- Holds the top of a landing leg under a corner of a spraying drone.
- Above: a flat plate, 1.9 mm thick, with a 24.5 mm hole on the leg's axis and four M4 through bolts on a 46 mm circle. A rail lies on the plate and covers the hole.
- Below: an upright round leg tube, 25 mm outside. Its end stands 4 mm under the plate, and one M4 cross bolt passes it 24 mm under the plate, in line with two opposite bolts of the plate as seen from above.
- Level landing at 2 g: 133 N up from the ground, 133 mm to the side of the axis.
- The leg must come off for repair.
- Mud, spray and washing.
- 1,200 a year.

The landing load bends the socket by 133 × 0.133 = 18 N m. A round tube on a bolt circle is a job for the lathe, so it is turned and bored from 6061-T6 bar, then drilled in a jig and anodised.

The flange is 56 mm across and 4 mm thick. Across the 46 mm bolt circle the moment puts about 0.4 kN on a bolt. A pilot of 24.3 mm centres the socket in the plate's hole. It is 1.7 mm high, so it stays below the plate's far side and the flange seats flat.

The barrel reaches 42 mm below the plate, with a 25.3 mm bore for the tube and a chamfered mouth. The tube's end bears on the solid flange, so the landing push doesn't go through the cross bolt. At the bolt hole, the weakest section, the 31 mm barrel sees about 14 MPa.

CAD program (build123d, mm):

```python
"""Leg socket."""

from build123d import *

M4_CLEAR = 4.5
FLANGE_PCD = 46  # leg socket's bolts
COLLAR_HOLE = 24.5
FLANGE_D, FLANGE_T, LEG_SOCKET_D, LEG_SOCKET_BORE, LEG_SOCKET_L, LEG_BOLT = 56, 4, 31, 25.3, 42, 24
PILOT_D, PILOT_L = COLLAR_HOLE - 0.2, 1.7  # centres the socket in the plate's hole
CUT = Mode.SUBTRACT
X = Vector(1, 0, 0)
Z = Vector(0, 0, 1)


def at(point, up=Z, ahead=None):
    """A place whose z axis points along up."""
    return Location(Plane(point, x_dir=ahead, z_dir=up))


def shape(points, radius=0):
    """A flat outline through points, with rounded corners."""
    turning = sum(a[0] * b[1] - b[0] * a[1] for a, b in zip(points, [*points[1:], points[0]]))
    with BuildSketch() as outline:
        Polygon(*(points if turning > 0 else points[::-1]), align=None)
        if radius:
            fillet(outline.vertices(), radius)
    return outline.sketch


def turned(profile):
    """A solid of revolution about z from (radius, z) points."""
    with BuildPart() as body:
        with BuildSketch(Plane.XZ):
            add(shape(profile))
        revolve(axis=Axis.Z)
    return body.part


r, bore = LEG_SOCKET_D / 2, LEG_SOCKET_BORE / 2
with BuildPart() as socket:
    add(turned([(0, PILOT_L), (PILOT_D / 2 - 0.5, PILOT_L), (PILOT_D / 2, PILOT_L - 0.5), (PILOT_D / 2, 0), (FLANGE_D / 2, 0), (FLANGE_D / 2, -FLANGE_T), (r + 1, -FLANGE_T), (r, -FLANGE_T - 1), (r, 1 - LEG_SOCKET_L), (r - 1, -LEG_SOCKET_L),
                (bore + 0.6, -LEG_SOCKET_L), (bore, 0.6 - LEG_SOCKET_L), (bore, -FLANGE_T), (0, -FLANGE_T)]))
    with PolarLocations(FLANGE_PCD / 2, 4):
        Hole(M4_CLEAR / 2)
    with Locations(at((0, 0, -LEG_BOLT), X)):
        Cylinder(M4_CLEAR / 2, LEG_SOCKET_D + 2, mode=CUT)

result = socket.part
```
